On each side of a delivery robot, one rocking arm carries a drive wheel and a rear castor. Datum: ground under the axle, y rearward, z up, x = 0 mid-arm.

- Hub motor axle: 15 mm, horizontal flats 12 apart, at y 0, z 70. A cap clamps it from below with M6 screws at y ±17.
- Pivot: two flanged bushes, 18 outside, at y 80, z 70, between faces 32.3 apart; flanges 1 thick.
- Castor: M10 x 18 stem, seat at y 188, z 128. It sweeps radius 79 at z 50, 69 at z 80, 50 at z 96.
- Floor plate, z 96 to 101: openings y -32 to 34 (40 wide) and y 82 to 142 (36 wide), the second running into a round one, 136 across, about the castor's stem.
- Stop plate: on top at z 116, M6 at y ±17.
- Rubber stop: y -48, underside z 91, met at 6.5 degrees of rise.
- Loads: 25.5 N m axle torque; 450 N on the castor, trailing 25.
- 400 a year.

Axle, pivot and castor seat must stay in line with each other, so I make the arm in one piece, milled from 35 mm 6061-T6 plate, since rolled faces vary by more than the pivot's 0.3 mm of play, and faced on both sides to 30 mm. That width fills the pivot's 32.3 mm gap once the bush flanges are in. A welded arm would need machining afterwards anyway.

The axle sits in a notch open downward, 15.1 mm wide and 11.5 deep. The flats are 12 apart, so the cap closes on the axle and not on the arm. Torque presses on flats 9 mm wide: 25,500 / (30 x 9² / 6) = 63 MPa at the edge.

Behind the pivot a neck slopes up through the floor opening, about 5 mm clear of the castor's sweep, to a seat 18 mm thick that takes the full stem. With the castor trailing, 450 N acts 67 mm from the neck's corner: 450 x 67 / 1,620 = 19 MPa. A low nose reaches forward to the rubber stop. The outline's inner corners have 8.5 mm radii for the cutter.

The model, in FreeCAD:

```python
"""Wheel carrier. The rocker. The axle lies in a notch by its flats."""

import FreeCAD as App
import Part
from FreeCAD import Vector

UP = Vector(0, 0, 1)
DOWN = Vector(0, 0, -1)
RIGHT = Vector(1, 0, 0)
SIDES = (-1, 1)
PITCH = {3: 0.5, 4: 0.7, 5: 0.8, 6: 1, 8: 1.25, 10: 1.5}
CASTOR_H = 128
CASTOR_STEM = 18
CASTOR_Y = 188
WHEEL_D = 140
AXLE_D = 15
AXLE_FLATS = 12
AXLE_Z = WHEEL_D / 2
ROCKER_Y = 80
CARRIER_T, CARRIER_STEM, CARRIER_TOP, CARRIER_NOSE, CARRIER_BAR, CARRIER_NECK = 30, 26, 116, (-60, 75), (52, 86), (112, 146)
CAP_GAP = 0.5
CAP_SCREW_Y = 17
CAP_TAP = 17
BUSH = (16.1, 18, 12, 24, 1)  # bore, outside, length, flange and its thickness


def block(x, y, z):
    """A box between pairs of limits."""
    return Part.makeBox(x[1] - x[0], y[1] - y[0], z[1] - z[0], Vector(x[0], y[0], z[0]))


def bore(shape, points, way, d, depth):
    return shape.cut([Part.makeCylinder(d / 2, depth, Vector(*p), way) for p in points])


def lead_in(shape, points, way, d, size=0.5):
    return shape.cut([Part.makeCone(d / 2 + size, d / 2, size, Vector(*p), way) for p in points])


def tap(shape, points, way, m, depth):
    """A blind thread, drilled three pitches deeper."""
    shape = bore(shape, points, way, m, depth)
    return bore(shape, points, way, m - PITCH[m], depth + 3 * PITCH[m])


CARRIER_FOOT, TAIL_TOP = AXLE_Z - AXLE_FLATS / 2 + CAP_GAP, CASTOR_H + CASTOR_STEM


def carrier_outline():
    """In y and z: a nose for the stop, a stem over the axle, a bar to the pivot, and a neck that rises clear of the castor's swing to its seat."""
    (nose, nose_top), (low, high), stem, tail = CARRIER_NOSE, CARRIER_BAR, CARRIER_STEM, CASTOR_Y + 18
    hollows = [(stem + 8, CARRIER_FOOT), (CARRIER_NECK[1], CASTOR_H), (ROCKER_Y + 4, high), (stem, high), (-stem, nose_top)]
    points = [(nose, CARRIER_FOOT), hollows[0], (ROCKER_Y - 24, low), (ROCKER_Y + 14, low), hollows[1], (tail, CASTOR_H), (tail, TAIL_TOP), (CARRIER_NECK[0], TAIL_TOP),
              *hollows[2:4], (stem, CARRIER_TOP), (-stem, CARRIER_TOP), hollows[4], (nose, nose_top)]
    outline = Part.makePolygon([Vector(-CARRIER_T / 2, y, z) for y, z in points + points[:1]])
    return Part.Face(outline), hollows


outline, hollows = carrier_outline()
carrier = outline.extrude(RIGHT * CARRIER_T)
corners = [e for e in carrier.Edges
           if any(e.CenterOfMass.distanceToPoint(Vector(0, y, z)) < 0.01 for y, z in hollows)]
carrier = carrier.makeFillet(8.5, corners)

carrier = carrier.cut(block((-CARRIER_T, CARRIER_T), (-AXLE_D / 2 - 0.05, AXLE_D / 2 + 0.05), (CARRIER_FOOT, AXLE_Z + AXLE_FLATS / 2)))
carrier = bore(carrier, [(-CARRIER_T / 2, ROCKER_Y, AXLE_Z)], RIGHT, BUSH[1], CARRIER_T)
for s in SIDES:
    carrier = lead_in(carrier, [(s * CARRIER_T / 2, ROCKER_Y, AXLE_Z)], Vector(-s, 0, 0), BUSH[1])
carrier = tap(carrier, [(0, t * CAP_SCREW_Y, CARRIER_FOOT) for t in SIDES], UP, 6, CAP_TAP)
carrier = tap(carrier, [(0, t * CAP_SCREW_Y, CARRIER_TOP) for t in SIDES], DOWN, 6, CAP_TAP)
carrier = bore(carrier, [(0, CASTOR_Y, CASTOR_H)], UP, 10, CASTOR_STEM)

result = carrier.removeSplitter()
Part.show(result)
```
